Inside each epoxy pole of a 12 kV breaker, a vacuum interrupter hangs from this bracket, which also leads its 1250 A sideways to a terminal; we build 4,500 a year. Taking the pole's vertical axis and the terminal's horizontal axis as datum, the interrupter's stem ends 28 mm below in a 40 mm round face with an M12 thread, and the terminal's 72 mm face stands 52 mm to the rear, with an M16 bolt on its axis reaching 24 mm past it and two M8 screws reaching 16 mm past it, 19 mm sideways and 19 mm up or down (top right and bottom left, seen from the pole's axis). The closed contacts push the stem up with 3100 N, and the bracket is lowered into a bore 130 mm across, where warm air must still rise past it.

Two faces at right angles, one for the stem and one for the terminal, call for an L. Its section is the same across the whole 60 mm width, so I saw it from an aluminium extrusion and only drill and tap it. In copper its 0.13 litres would weigh 0.13 × 6.2 = 0.8 kg more.

The foot is 18 mm thick. At the upright, 28 mm from the stem's axis, the contact force bends it with 3100 × 28/(60 × 18²/6) = 27 MPa, which this alloy bears easily. The same section carries 1250/(60 × 18) = 1.2 A/mm².

The upright is 24 mm thick, so the M16 bolt is engaged over its full reach. The M8 threads are blind and 18 mm deep. The foot ends 28 mm in front of the pole's axis, which leaves the front of the bore open for air. Silver plating keeps oxide from raising the resistance of the two bolted joints.

The part in CadQuery (millimetres):

```python
"""Upper bracket."""

import cadquery as cq

COARSE = {3: 0.5, 4: 0.7, 5: 0.8, 6: 1, 8: 1.25, 10: 1.5, 12: 1.75, 16: 2}
BORE_FLAT = 52
TERMINAL_SCREWS = [(19, -19), (-19, 19)]
TERMINAL_TAP = 18
BRACKET_PAD, PAD_W, HANGER_T = 56, 60, 18


def tap_hole(d, depth):
    """A blind tapped hole that runs along +z from its mouth at z = 0 to the drill's point."""
    core, end = round(d - COARSE[d], 1) / 2, depth + 2 * COARSE[d]
    return (
        cq.Workplane("XZ")
        .polyline([(0, end + 0.6 * core), (core, end), (core, depth), (d / 2, depth), (d / 2, 0), (0, 0)])
        .close()
        .revolve(360, (0, 0), (0, 1))
        .val()
    )


PAD_TAPS = [(u, -v) for u, v in TERMINAL_SCREWS]  # seen from the front


def pad_holes():
    """M16 through for the bolt on the terminal's axis, and two blind M8."""
    face = cq.Workplane("XZ", origin=(0, BORE_FLAT, 0))
    tap = tap_hole(8, TERMINAL_TAP)
    arm = face.circle(16 / 2).extrude(BORE_FLAT - 20)
    taps = face.pushPoints(PAD_TAPS).eachpoint(lambda loc: tap.moved(loc), True)
    return arm, taps


h = BRACKET_PAD / 2
upper_section = [(-28, -h), (BORE_FLAT, -h), (BORE_FLAT, h), (28, h), (28, HANGER_T - h), (-28, HANGER_T - h)]

bracket = (
    cq.Workplane("YZ")
    .polyline(upper_section)
    .close()
    .extrude(PAD_W / 2, both=True)
    .edges("|X and <Y")
    .fillet(4)
    .edges("|X and >Y")
    .fillet(1)
    .edges(cq.selectors.NearestToPointSelector((0, 28, h)))
    .fillet(4)
    .edges(cq.selectors.NearestToPointSelector((0, 28, HANGER_T - h)))
    .fillet(3)
)
bracket = bracket.cut(cq.Workplane("XY", origin=(0, 0, -h)).circle(13.5 / 2).extrude(HANGER_T))
for holes in pad_holes():
    bracket = bracket.cut(holes)

result = bracket
```
